Six of these hang an echo sounder in the open well of a survey boat, always wet and often in salt water. They join two level plates. The upper one is 4 mm thick, with its underside at z 0 and 5.5 mm holes on a 108 mm circle. The lower one, 5 mm thick, carries the sounder and must lie with its top at z -165, so that it closes the well flush with the boat's bottom. Its holes, on the same circle, are countersunk from below for M4 x 12 screws.

Sounder, nut and lower plate weigh about half a kilogram; allow three times that for jerks. The nut on the sounder reaches 36 mm from the circle's centre. The two plates lift out of the well together. The mechanic must be able to take the lower plate off without disturbing the upper one. We need 900 a year.

Strength hardly matters here: half a kilogram, tripled and shared by six, is about 2.5 N each. Length and threads set the shape.

I turn the post from 8 mm 6061 bar and anodise it against salt water, with the threads masked. That leaves bare aluminium in the threads, which would corrode and seize against stainless screws and nuts, so both ends go together with marine anti-seize paste. The body is 165 mm between its shoulders, which puts the lower plate flush with the bottom. On top is an M5 stud 9 mm long. It passes the 4 mm plate and leaves 5 mm for a nut. A relief of 3.8 mm diameter, 2 mm long, lets the shoulder seat flat on the plate.

The lower end has an M4 thread 10 mm deep. The screw enters it by 7 mm and so never bottoms. With 8 mm bar, 2 mm of metal remains round that thread.

The lower plate must come off alone. A plain round post gives a spanner no hold, so a tight screw turns it while being undone, and that slackens the nut on top. The post therefore has two flats, 7 mm across and 10 mm long, starting 20 mm above its lower end, where the bar is solid. A 7 mm spanner on them holds the post while its screw is undone. They are milled before the post is anodised.

CAD program (CadQuery, mm):

```python
"""Sounder post. z = 0 is its lower end, on top of the lower plate; the upper plate's underside lies at z = 165."""

import cadquery as cq

Z_WAIST = 236
Z_KEEL = 68
INSERT_FLANGE_T = 2
Z_WELL_PLATE = Z_WAIST + INSERT_FLANGE_T
POST_D, POST_STUD, POST_THREAD, POST_RELIEF = 8, 9, 10, (3.8, 2)
FLATS_ACROSS, FLATS_L, FLATS_Z = 7, 10, 20  # a spanner holds the post here while the screw below is undone
ADAPTER_T = 5
POST_L = Z_WELL_PLATE - Z_KEEL - ADAPTER_T

post = (
    cq.Workplane("XY")
    .circle(POST_D / 2)
    .extrude(POST_L)
    .faces(">Z")
    .workplane()
    .circle(POST_RELIEF[0] / 2)
    .extrude(POST_RELIEF[1])
    .faces(">Z")
    .workplane()
    .circle(5 / 2)  # M5
    .extrude(POST_STUD - POST_RELIEF[1])
    .faces(">Z")
    .edges()
    .chamfer(0.5)
    .faces("<Z")
    .workplane()
    .hole(4, POST_THREAD)  # M4
    .faces("<Z")
    .workplane()
    .hole(3.3, POST_THREAD + 3)
)

flats = (  # spanner flats
    cq.Workplane("XY", origin=(0, 0, FLATS_Z))
    .pushPoints([(s * (POST_D + FLATS_ACROSS) / 2, 0) for s in (-1, 1)])
    .box(POST_D, POST_D, FLATS_L, centered=(True, True, False))
)

result = post.cut(flats)
```
